- Last tilting link of a robot's wrist. It houses a pair of mitre gears and carries the tool's reducer.
- Datum: the crossing of the tilt axis (y) and the tool axis (z).
- Fork: tines 48 mm apart, ends of 44 mm radius; tilt ±130°.
- Tilt reducer: 44 mm output ending at y = −20, 8 M4 on 27 mm, 3 mm dowel at 15 mm radius; a 16 mm bearing on its axis.
- Trunnion: 36 mm spigot with an O-ring round it, flange at y = +23, 6 M3 on 43 mm.
- Tool reducer's sleeve: 26 mm, flange at z = 87, 6 M3 on 28 mm radius at 0°, ±36°, 144°, 180° and 216° from x; two 4 mm grease holes to the reducer, on 37 mm along x.
- Gears: 21.4 mm across, backs 20 mm from the datum.
- Torque: 24 Nm steady, 51 Nm peak.
- Grease must be filled and vented, and stay in.
- 300 a year.

The body turns inside a fork, so it is a 68 mm round with a ball end of 34 mm radius, turned from 6061 bar. Two milled flats, 46 mm apart, leave 1 mm to each tine. They stop 4 mm short of the nose, where the full round has room for a 50 mm O-ring groove.

A 36 mm bore from the trunnion's side forms the gear room. It leaves a 5 mm wall behind the tilt reducer's 3 mm deep pilot, and the eight M4 screws are driven through this bore. At about 4 kN each they hold 8 × 4,000 × 0.15 × 0.0135 = 65 Nm by friction, above the 51 Nm peak.

A 26 mm bore along the tool axis takes the sleeve. O-ring grooves seal the reducer's output and the nose. Four M8 plug holes, two for each room, serve as filler and vent. Shallow notches take a 5 mm key for setting the zeros.

CAD program (FreeCAD, mm):

```python
"""Tilt body."""

from math import cos, radians, sin
import FreeCAD as App
import Part
from FreeCAD import Vector

LEAD = 0.5  # lead-in of seats and spigots
CLEAR = {3: 3.4, 4: 4.5, 5: 5.5, 6: 6.6, 8: 9, 10: 11}
WRIST_GROOVE = (1.95, 1.15)
ZERO_KEY = 5
UP = Vector(0, 0, 1)
REAR = Vector(1, 0, 0)
FRONT = Vector(-1, 0, 0)
FAR = Vector(0, 1, 0)
NEAR = Vector(0, -1, 0)
OVER = 1  # how far cutters stand out of the metal


def face_at(origin, normal, x=REAR):
    return App.Placement(Vector(*origin), App.Rotation(x, normal.cross(x), normal, "ZXY"))


def level(z, normal=UP):
    return face_at((0, 0, z), normal)


def on(face, shape):
    return shape.transformed(face.toMatrix())


def holes(face, points, d, depth):
    """Holes into a face whose normal points out of the metal."""
    return [on(face, Part.makeCylinder(d / 2, depth + OVER, Vector(u, v, -depth))) for u, v in points]


def seat(face, d, rise):
    """A round seat cleared from its floor up by rise, with a lead-in."""
    r = d / 2
    bore = Part.makeCylinder(r, rise - LEAD)
    lead = Part.makeCone(r, r + LEAD, LEAD, Vector(0, 0, rise - LEAD))
    return on(face, bore.fuse(lead))


def ring_groove(face, bore, section=WRIST_GROOVE):
    wide, deep = section
    floor = Vector(0, 0, -deep)
    ring = Part.makeCylinder(bore / 2 + wide, deep, floor).cut(Part.makeCylinder(bore / 2, deep, floor))
    return on(face, ring)


def zero_notch(origin, normal, out, deep, long=14):
    """A notch for the zero key, from the face's origin toward out."""
    r = ZERO_KEY / 2
    a, b = Vector(r, -r, -deep), Vector(long - r, -r, -deep)
    c, d = Vector(long - r, r, -deep), Vector(r, r, -deep)
    wire = Part.Wire([
        Part.LineSegment(a, b).toShape(),
        Part.Arc(b, Vector(long, 0, -deep), c).toShape(),
        Part.LineSegment(c, d).toShape(),
        Part.Arc(d, Vector(0, 0, -deep), a).toShape(),
    ])
    return on(face_at(origin, normal, out), Part.Face(wire).extrude(Vector(0, 0, deep)))


def polar(r, angle):
    return r * cos(radians(angle)), r * sin(radians(angle))


def circle_of(d, count, first=0):
    return [polar(d / 2, first + 360 * k / count) for k in range(count)]


FORK_R = 44
SIDES = {-1: NEAR, 1: FAR}
TILT_R, TILT_HALF, TILT_NOSE, TILT_BORE, TILT_FLOOR, GEAR_ROOM = 34, 23, 87, 26, 8, 36
UNIT_5_OUT = 44
OUT_5_POINTS = circle_of(27, 8, 22.5)
TRUNNION_POINTS = circle_of(43, 6)
UNIT_6_POINTS = [polar(28, a) for a in (-36, 0, 36, 144, 180, 216)]
OUT_5_DOWEL = (15, 0)
SMALL_DOWEL = (3, 8)
UNIT_6_RING = 46
OUT_5_RING = 36
SMALL_BEARING = (8, 16, 5)
TILT_FLATS = [on(face_at((0, s * TILT_HALF, TILT_NOSE - 4 - 66), way),
                 Part.makeBox(76, 132, TILT_R - TILT_HALF + OVER, Vector(-38, -66, 0)))
              for s, way in SIDES.items()]
GREASE_6_POINTS = circle_of(37, 2)
TILT_PILOT = face_at((0, 3 - TILT_HALF, 0), NEAR)
TILT_CUTS = [
    *TILT_FLATS,
    seat(TILT_PILOT, UNIT_5_OUT, 3),
    seat(face_at((0, 8 - TILT_HALF, 0), FAR), GEAR_ROOM, 2 * TILT_HALF - 8),
    *holes(TILT_PILOT, OUT_5_POINTS, CLEAR[4], 5),
    *holes(TILT_PILOT, [(0, 0)], SMALL_BEARING[1], 5),
    *holes(face_at((0, TILT_HALF, 0), FAR), TRUNNION_POINTS, 3, 7),
    *holes(level(TILT_NOSE), UNIT_6_POINTS, 3, 8),
    *holes(TILT_PILOT, [OUT_5_DOWEL], SMALL_DOWEL[0], 5),
    ring_groove(TILT_PILOT, OUT_5_RING),
    ring_groove(level(TILT_NOSE), UNIT_6_RING),
    *holes(level(TILT_NOSE), GREASE_6_POINTS, 4, 16),
    zero_notch((0, TILT_HALF, FORK_R - 5), FAR, UP, 2, 20),
    zero_notch((0, TILT_R - 5, TILT_NOSE), UP, FAR, 4.5),
]
TILT_PORTS = [face_at((way.x * TILT_R, 0, z), way, FAR) for z in (0, TILT_NOSE - 17) for way in (REAR, FRONT)]
TILT_GREASE = [hole for face in TILT_PORTS for hole in holes(face, [(0, 0)], 5, 17.5) + holes(face, [(0, 0)], 8, 11)]

piece = Part.makeSphere(TILT_R, Vector(0, 0, 0), UP, -90, 0, 360)
piece = piece.fuse(Part.makeCylinder(TILT_R, TILT_NOSE)).removeSplitter()
for cutter in [seat(level(TILT_FLOOR), TILT_BORE, TILT_NOSE - TILT_FLOOR), *TILT_CUTS, *TILT_GREASE]:
    piece = piece.cut(cutter)

result = piece.removeSplitter()
Part.show(result)
```
